A 100 W motor lifts one side of a mower deck through this part, which drives a bronze wheel of 24 right-hand teeth at 20° pressure angle, 30.25 mm pitch radius and 18 mm width, 40 mm from its own axis. Along that axis, counted from the wheel's centre, two 10 x 30 x 9 ball bearings sit from 36 to 45 mm on either side in a plain 30 mm bore, and a coupling with an 8 mm D-shaped bore begins at 59 mm on the motor's side. It runs greased at 2,900 rpm with up to 0.43 N m, must help the jack to hold its load unpowered, and is needed 400 times a year.

Holding a load calls for a shallow thread, so the worm has one start. At module 2.5 and 19.5 mm pitch diameter its lead angle is 7.4°.

Over its crests it measures 24.5 mm. It therefore passes through the 30 mm bearing bore and is screwed into mesh from the end, with no split housing. The thread is 32 mm long, more than the 25 mm over which the wheel's teeth can reach its pitch line.

The worm is turned and threaded in one piece from 42CrMo4. It is induction hardened, so that the bronze wheel is the part that wears, and its 10 mm journals are ground. For that it has a 60° centre hole in each end, 3.35 mm wide at the face, with a 1.6 mm pilot that keeps the centre's tip clear. In a plain 90° cone a 60° centre would touch only with its tip and could not hold the worm true.

The motor end is 8 mm with a flat 14 mm long. Even the 7 mm round inside that flat sees only 6.4 MPa from 0.43 N m.

CAD program (build123d, mm):

```python
"""Worm."""

import math
from build123d import *

WORM_BEARING, WORM_SHOULDER = (10, 30, 9), 36  # 6200
MODULE = 2.5
WORM_D = 19.5
HELIX = math.degrees(math.asin(MODULE / WORM_D))
WORM_LEAD = math.pi * MODULE / math.cos(math.radians(HELIX))
WORM_R, WORM_ROOT, WORM_HALF, WORM_CORE, WORM_END = WORM_D / 2 + MODULE, WORM_D / 2 - 1.25 * MODULE, 16, 6.5, 72


def face_of(points, radius=0):
    """A flat face inside these corners."""
    face = Face(Wire.make_polygon([Vector(*p) for p in points]))
    face = face if face.normal_at().Z > 0 else -face
    return face.fillet_2d(radius, face.vertices()) if radius else face


def half_section(outline):
    """The (radius, z) outline of a round piece, to be revolved."""
    return Plane.XZ * face_of(outline)


def helical_groove(section, lead, turns):
    """Turns of a right-hand groove of this (radius, z) section; it passes +x at the section's own z."""
    one = Solid.sweep(half_section(section), Wire([Edge.make_helix(lead, lead, section[0][0])]), is_frenet=True)
    return [Pos(0, 0, lead * k) * one for k in turns]


def groove_section(root, crest, pitch_r, width, flank):
    """A thread's groove: width at pitch_r, flanks at this angle."""
    half = lambda r: width / 2 + math.copysign(1, crest - root) * (r - pitch_r) * math.tan(math.radians(flank))
    return [(root, -half(root)), (crest, -half(crest)), (crest, half(crest)), (root, half(root))]


WORM_GROOVE = groove_section(WORM_ROOT, WORM_R + 0.3, WORM_D / 2, WORM_LEAD / 2 + 0.1, 20)
WORM_JOURNAL, WORM_TAIL = WORM_BEARING[0] / 2 + 0.004, -WORM_SHOULDER - WORM_BEARING[2]
WORM_SHORT_END = [(WORM_JOURNAL - 0.5, WORM_TAIL), (WORM_JOURNAL, WORM_TAIL + 0.5), (WORM_JOURNAL, -WORM_SHOULDER), (WORM_CORE, -WORM_SHOULDER), (WORM_CORE, -WORM_HALF - 4), (WORM_R, -WORM_HALF), (WORM_R, WORM_HALF)]
WORM_LONG_END = [(3.5, WORM_END), (3.99, WORM_END - 0.5), (3.99, 1 - WORM_TAIL), (WORM_JOURNAL - 0.5, 1 - WORM_TAIL), (WORM_JOURNAL, 0.5 - WORM_TAIL), (WORM_JOURNAL, WORM_SHOULDER), (WORM_CORE, WORM_SHOULDER), (WORM_CORE, WORM_HALF + 4), (WORM_R, WORM_HALF)]
WORM_FLAT = (3.5, 14)  # for the coupling: from the axis, long
CENTRE_HOLE = [(0, 3.9), (0.8, 3.4), (0.8, 1.516), (1.675, 0)]  # radius and depth: a 1.6 mm pilot, then 60 degrees for the grinding centres
with BuildPart() as worm:
    low, high = [(r, WORM_TAIL + z) for r, z in CENTRE_HOLE], [(r, WORM_END - z) for r, z in CENTRE_HOLE[::-1]]
    revolve(half_section([*low, *WORM_SHORT_END, *WORM_LONG_END[-2::-1], *high]), Axis.Z)
    add(helical_groove(WORM_GROOVE, WORM_LEAD, range(-3, 3)), mode=Mode.SUBTRACT)
    with Locations((WORM_FLAT[0], 0, WORM_END)):
        Box(2, 10, WORM_FLAT[1], align=(Align.MIN, Align.CENTER, Align.MAX), mode=Mode.SUBTRACT)

result = worm.part
```
